This block carries the holding magnets of a finger module that stands on a steel plate. Pulling a handle 15 mm rolls the block up two ramps and lifts it 3 mm.

Datum: centre of the underside, x along the pull, z up. Four disc magnets, 14 x 2 mm with alternating poles, sit at x ±8.75, y ±7.3, with their faces 1.4 mm below the underside. They pull 220 N together, and their flux returns through the block. Four roller bearings, bore 3 mm, run at x ±11, z 5, between y ±15.4 and ±18.4, on 3 mm pins. Two more 3 mm pins rise at x 0, y ±11.5 into the handle.

The end walls of the foot's pocket are 50 mm apart and stop the stroke. The ramps leave 30.8 mm across, and the handle leaves 8.3 mm above the underside at full lift. Dry lab, 90 a year.

The magnets' flux has to pass from pole to pole through this block, so it is mild steel, nickel plated against rust. It is milled from both faces and then reamed.

A 50 mm pocket less a 15 mm stroke gives a length of 35 mm, so the block's own ends are the stops. A width of 30 mm leaves 0.4 mm to each ramp. Pockets 0.6 mm deep locate the discs and leave them 1.4 mm proud.

At 8 mm thick, there is 2.9 mm of steel between a magnet pocket and the axle bore, and 1.5 mm above the bore. Each roller carries 220 / 4 = 55 N. The axle bores run right across the block, so opposite rollers share one line. All pin holes are 2.98 mm for a press fit. The upright ones pass between the magnet pockets with 1.2 mm of wall.

The part in CadQuery (millimetres):

```python
"""Yoke."""

import cadquery as cq

YOKE_L = 35
YOKE_W = 30
YOKE_T = 8
YOKE_R = 4
HOLD_D = 14
HOLD_SINK = 0.6
HOLD_AT = [(x, y) for x in (-8.75, 8.75) for y in (-7.3, 7.3)]
AXLE_X = 11
AXLE_H = 5
DRAW_PIN_Y = 11.5
PRESS = 0.02
SHAFT_D = 3
SIDES = (-1, 1)


def bore(mouths, d, depth=None, lead=0.3):
    """A hole with a lead-in chamfer at its mouth."""
    return mouths.cskHole(d, d + 2 * lead, 90, depth, clean=False)


yoke = (
    cq.Workplane("XY")
    .box(YOKE_L, YOKE_W, YOKE_T, centered=(True, True, False))
    .edges("|Z")
    .fillet(YOKE_R)
    .faces("<Z")
    .workplane(origin=(0, 0, 0))
    .pushPoints(HOLD_AT)
    .circle(HOLD_D / 2 + 0.05)
    .cutBlind(-HOLD_SINK)
)

draw_pins = (
    yoke.faces(">Z")
    .workplane(origin=(0, 0, 0))
    .pushPoints([(0, s * DRAW_PIN_Y) for s in SIDES])
)
yoke = bore(draw_pins, SHAFT_D - PRESS, lead=0.2)

for side in ("<Y", ">Y"):
    axles = (
        yoke.faces(side)
        .workplane(origin=(0, 0, AXLE_H))
        .pushPoints([(s * AXLE_X, 0) for s in SIDES])
    )
    yoke = bore(axles, SHAFT_D - PRESS, YOKE_W / 2, 0.2)

result = yoke
```
